- A lever that weighs the load in a lifter's chain and works two switches.
- Datum: pivot axis; x forward, z up, in mm.
- Pivot: 16 mm sleeve between plates 40 apart; flanged bushes 16/20, flanges 1.5 thick.
- Chain wheel: 74 diameter, hub 27 long, on a 16 mm pin at x 50. At cut-out it pushes 2.1 kN up and 2.0 kN back.
- Spring plunger: domed top at (−90, −28), pushing up with 1.1 kN.
- Light spring, 1.4 mm wire: hooks on at (−90, 12).
- Fixed 10 mm rod at (−40, 0) must stop the swing at about 7 degrees each way.
- Switch rollers, 8 diameter: near edges 102 from the pivot, 11.5 degrees below and 11 above the rearward line. Free when level; pressed 2 mm when tripped.
- Keep clear: sprocket with chain, radius 28.5, at (−26, −57); steel wall across the front at x 65, with a slot 25 wide that lets only the chain wheel through.
- Indoors; 800 a year.

The wheel needs a fork and the plunger needs a floor, and a channel gives both from one piece. It is 4 mm S235, laser-cut and folded, 36 mm wide outside. That leaves 28 mm inside for the wheel's 27 mm hub, and 39 mm over the bush flanges.

The floor is 45 mm long and starts 52 mm behind the pivot, clear of the sprocket. The legs are 36 mm high. At the pivot's 20 mm hole each carries 2.1 kN × 50 mm / 2, about 52 N m, on 716 mm³: 73 MPa in bending.

A 20 mm hole around the 10 mm rod allows 5 mm each way at 40 mm radius, or 7 degrees. The tail is a cam of 104 mm radius that falls to 101 mm at 10 degrees each way. It misses both rollers when level and presses one in by 2 mm when tipped.

Both legs are reamed in line after folding, then the part is zinc plated with the bores masked.

CAD program (FreeCAD, mm):

```python
"""Rocker. A channel about its pivot, with y up: a fork for the idler, a web for the load spring, and a cam at its tail."""

import math

import FreeCAD as App
import Part
from FreeCAD import Vector

BUSH = (16, 20)
ROCKER_ARM, ROCKER_T, ROCKER_Y, ROCKER_H, WEB_DROP, WEB_SPAN = 50, 4, 18, 36, 28, (52, 97)
SPRING_ARM = 90
STOP_ARM = 40
STOP_D = 20
CAM_R = 104
CAM_RISE = 3
CAM_ANGLES = (7, 10)


def polar(radius, angle):
    return (radius * math.cos(math.radians(angle)), radius * math.sin(math.radians(angle)))


def both(half):
    """The whole outline from its half, which starts on the x axis."""
    return [*half, *[(u, -v) for u, v in reversed(half[1:])]]


def pins(places, d):
    return [Part.makeCylinder(d / 2, 2 * (ROCKER_Y + 1), Vector(x, y, -ROCKER_Y - 1)) for x, y in places]


def trough(length, height, width, y, radius):
    """A block along x from the tail end of the web, with its two lower long edges rounded."""
    block = Part.makeBox(length, height, width, Vector(-WEB_SPAN[1], y, -width / 2))
    edges = [
        e
        for e in block.Edges
        if abs(e.CenterOfMass.y - y) < 1e-6 and abs(e.Vertexes[0].X - e.Vertexes[1].X) > 1e-6
    ]
    return block.makeFillet(radius, edges)


ROCKER_HOOK = (-SPRING_ARM, ROCKER_H / 2 - 6)

t, h, nose = ROCKER_T, ROCKER_H / 2, ROCKER_ARM + 13
cam = [
    (-CAM_R, 0),
    polar(-CAM_R, -CAM_ANGLES[0] / 2),
    polar(-CAM_R, -CAM_ANGLES[0]),
    polar(-(CAM_R - CAM_RISE), -CAM_ANGLES[1]),
]

# The web, bent up into the two cheeks
length = WEB_SPAN[1] - WEB_SPAN[0]
web = trough(length, WEB_DROP - h + t, 2 * ROCKER_Y, -WEB_DROP, 2 * t)
channel = trough(length, WEB_DROP - h, 2 * (ROCKER_Y - t), t - WEB_DROP, t)

# The cheeks
outline = [Vector(x, y, ROCKER_Y - t) for x, y in both([*cam, (-WEB_SPAN[1] - 1, h), (10, h), (nose, h - 4)])]
cheek = Part.Face(Part.makePolygon([*outline, outline[0]])).extrude(Vector(0, 0, t))
nose_edges = [
    e
    for e in cheek.Edges
    if abs(e.CenterOfMass.x - nose) < 1e-6 and abs(e.Vertexes[0].Z - e.Vertexes[1].Z) > 1e-6
]
cheek = cheek.makeFillet(12, nose_edges)

result = web.cut(channel).multiFuse([cheek, cheek.mirror(Vector(0, 0, 0), Vector(0, 0, 1))])
result = result.cut(
    [
        *pins([(0, 0)], BUSH[1]),
        *pins([(ROCKER_ARM, 0)], BUSH[0]),
        *pins([(-STOP_ARM, 0)], STOP_D),
        *pins([ROCKER_HOOK], 4),
    ]
).removeSplitter()
Part.show(result)
```
